A roller chain drives a hose reel about 2.8 m above a greenhouse floor, and people below must be shielded from its two runs. Measure from the small sprocket's centre on the gearbox face. The chain's mid-plane is 43 mm from that face, and its links reach 7.3 mm to either side. Seen from the chain's side, the large sprocket's centre is 323.7 mm away, up to the left at 50° above level, on a 27 mm axle. Pitch radii are 30.5 and 76.9 mm, and the links are 11.8 mm high. The gearbox has four M6 threads on an upright 46 mm square, and a 29 mm clutch hub comes out of its middle. It is wet there, and 60 are needed yearly.

The chain's runs spread by 8.2° to each side of the centre line, so the guard is a tapered channel whose walls follow them. Each wall stays about 12.5 mm from the links, which leaves room for a slack chain.

The web bolts flat to the gearbox face on its four threads, with a 36 mm hole for the hub. That needs no bracket, and the guard moves with the gearbox when the chain is tensioned. The hole pattern is turned by 50°, because the gearbox stands upright while the chain slopes. The walls are 56 mm high, nearly 6 mm past the links. The web stops about 10 mm short of the reel's axle.

It is laser-cut from 1.5 mm 304 and folded twice. Its ends and front stay open, which is acceptable only because the chain is out of reach from the floor.

The part in FreeCAD (millimetres):

```python
"""Chain guard. From the small sprocket's centre on the gearbox face, X runs up the slope to the large sprocket and Z out towards the chain."""

import math
import FreeCAD as App
import Part
from FreeCAD import Vector

UP = Vector(0, 0, 1)
SIDES = (-1, 1)
COVER_T = 1.5
BEND_R = 2
CLEAR = {3: 3.4, 4: 4.5, 5: 5.5, 6: 6.6, 8: 9, 10: 11}
SHAFT_HOLE = 36
GEAR_BOLT = 23
GEAR_HOLES = [(a * GEAR_BOLT, b * GEAR_BOLT) for a in SIDES for b in SIDES]
CHAIN_PITCH = 12.7
PINION_TEETH = 15
WHEEL_TEETH = 38
CHAIN_CENTRES = 323.7
CHAIN_SLOPE = 50
PINION_R, CHAIN_WHEEL_R = [CHAIN_PITCH / 2 / math.sin(math.pi / n) for n in (PINION_TEETH, WHEEL_TEETH)]
CHAIN_SPREAD = math.degrees(math.asin((CHAIN_WHEEL_R - PINION_R) / CHAIN_CENTRES))


def strip(x, half, deep, t, r):
    """The section of bent sheet, across X: a 10 mm foot and a wall, with the inside radius r."""
    y, z = half - t - r, t + r
    c = math.sqrt(0.5)
    p = [Vector(x, *q) for q in [
        (half - 10, 0), (y, 0), (half, z), (half, deep),
        (half - t, deep), (half - t, z), (y, t), (half - 10, t),
    ]]
    outer = Vector(x, y + (r + t) * c, z - (r + t) * c)
    inner = Vector(x, y + r * c, z - r * c)
    return Part.Face(Part.Wire([
        Part.LineSegment(p[0], p[1]).toShape(),
        Part.Arc(p[1], outer, p[2]).toShape(),
        Part.LineSegment(p[2], p[3]).toShape(),
        Part.LineSegment(p[3], p[4]).toShape(),
        Part.LineSegment(p[4], p[5]).toShape(),
        Part.Arc(p[5], inner, p[6]).toShape(),
        Part.LineSegment(p[6], p[7]).toShape(),
        Part.LineSegment(p[7], p[0]).toShape(),
    ]))


def plate(points, t):
    return Part.Face(Part.makePolygon(points + points[:1])).extrude(UP * t)


def holes(d, points):
    return [Part.makeCylinder(d / 2, COVER_T + 2, Vector(x, y, -1)) for x, y in points]


def gearbox_seat(slope):
    cutters = holes(SHAFT_HOLE, [(0, 0)]) + holes(CLEAR[6], GEAR_HOLES)
    return [c.rotated(Vector(0, 0, 0), UP, slope) for c in cutters]


half, start, end, deep = PINION_R + 20, -48, CHAIN_CENTRES - 15, 56

wall = strip(start, half, deep, COVER_T, BEND_R).extrude(Vector(end - start, 0, 0))
other_wall = wall.mirror(Vector(0, 0, 0), Vector(0, 1, 0))
walls = [
    wall.rotated(Vector(0, 0, 0), UP, CHAIN_SPREAD),
    other_wall.rotated(Vector(0, 0, 0), UP, -CHAIN_SPREAD),
]

spread = App.Rotation(UP, CHAIN_SPREAD)
edge = [spread.multVec(Vector(x, half - 10, 0)) for x in (start, end)]
base = plate(edge + [Vector(p.x, -p.y, 0) for p in edge[::-1]], COVER_T)

guard = base.multiFuse(walls).removeSplitter()
guard = guard.cut(gearbox_seat(CHAIN_SLOPE))

result = guard
Part.show(result)
```
